A plastic petrol tank lies in the hull of an unmanned aeroplane and swells a little in use. It needs soft supports that keep it off the hull at x 560, 694 and 828. The hull's inside is the same at all three: 125.7 mm to each side at the seam, z 0, and 113.7 mm deep, with a full, rounded belly. The tank follows that shape 4.9 mm further in, and its flat top is at z 0. Foam pads between its top and the wing bearers, 4 mm above it, hold it down. Rails fill the corners above z -6. Full, it weighs about 6 kg, which makes 240 N at 4 g, and the engine shakes it. Spilt petrol must be able to run along the bottom of the hull to a drain. The supports are fitted before the tank and cannot be reached later. Six per aircraft, 120 a year, if you support each side separately.

Closed-cell polyethylene foam is soft, stands splashes of petrol and hardly soaks it up, which matters for a part that stays in for good. It is laser-cut from sheet as a curved strip, 15 mm wide.

The strip is 7 mm thick and the gap under the tank is about 4.8 mm after glue. That would squeeze the foam by some 2 mm, but the pads on top cannot hold the tank down so far: the four, 40 x 12 mm each, have 1900 mm² at most, and the strips press up on about 10,000 mm². So the tank rides up until the two balance. Some 2 mm of squeeze stays at the sides, but only 1 mm or less under the belly. The foam still touches all round, so it holds the tank without rattle and can still give when the tank swells. At 4 g the load adds about 23 kPa over the six strips.

Each strip starts 8 mm from the middle of the belly. Two facing strips leave a 16 mm channel for spilt petrol. Each strip ends at z -18, clear of the rails.

The hull does not change between the three stations, and the strip is symmetrical fore and aft. So one shape, turned round, serves all six places.

The part in CadQuery (millimetres):

```python
"""Tank saddle."""

import math
import cadquery as cq

GLUE = 0.12  # bond line
HALF, DEPTH = 127, 115  # the fuselage's half width and depth, constant along the saddles
FULLNESS = 2.6  # of the belly's section; 2 is an ellipse
WALL = 1.3
DRAFT = 3
SADDLE, SADDLE_TOP, BILGE = (15, 7), -18, 8  # width and thickness; what is spilt runs between the two halves


def sin(angle):
    return math.sin(math.radians(angle))


def cos(angle):
    return math.cos(math.radians(angle))


def tan(angle):
    return math.tan(math.radians(angle))


def arch(inset):
    """Points of the lower outline, from the left seam to the right one."""
    half, depth = HALF - inset, DEPTH - inset
    points = []
    for a in range(0, 181, 10):
        radius = (abs(cos(a)) ** FULLNESS + abs(sin(a)) ** FULLNESS) ** (-1 / FULLNESS)
        u, v = radius * cos(a), radius * sin(a)
        points.append((-u * (half - v * depth * tan(DRAFT)), -v * depth))
    return points


outer = arch(WALL + GLUE)
inner = arch(WALL + GLUE + SADDLE[1])[::-1]

# below the top and to one side of the bilge
room = (
    cq.Workplane("XY")
    .box(2 * SADDLE[0], HALF, DEPTH, centered=(True, False, False))
    .translate((0, BILGE, SADDLE_TOP - DEPTH))
)

saddle = (
    cq.Workplane("YZ")
    .spline(outer, parameters=list(range(len(outer))))
    .lineTo(*inner[0])
    .spline(inner, parameters=list(range(len(inner))))
    .close()
    .extrude(SADDLE[0] / 2)
    .intersect(room)
    .mirror("YZ", union=True)
)

result = saddle
```
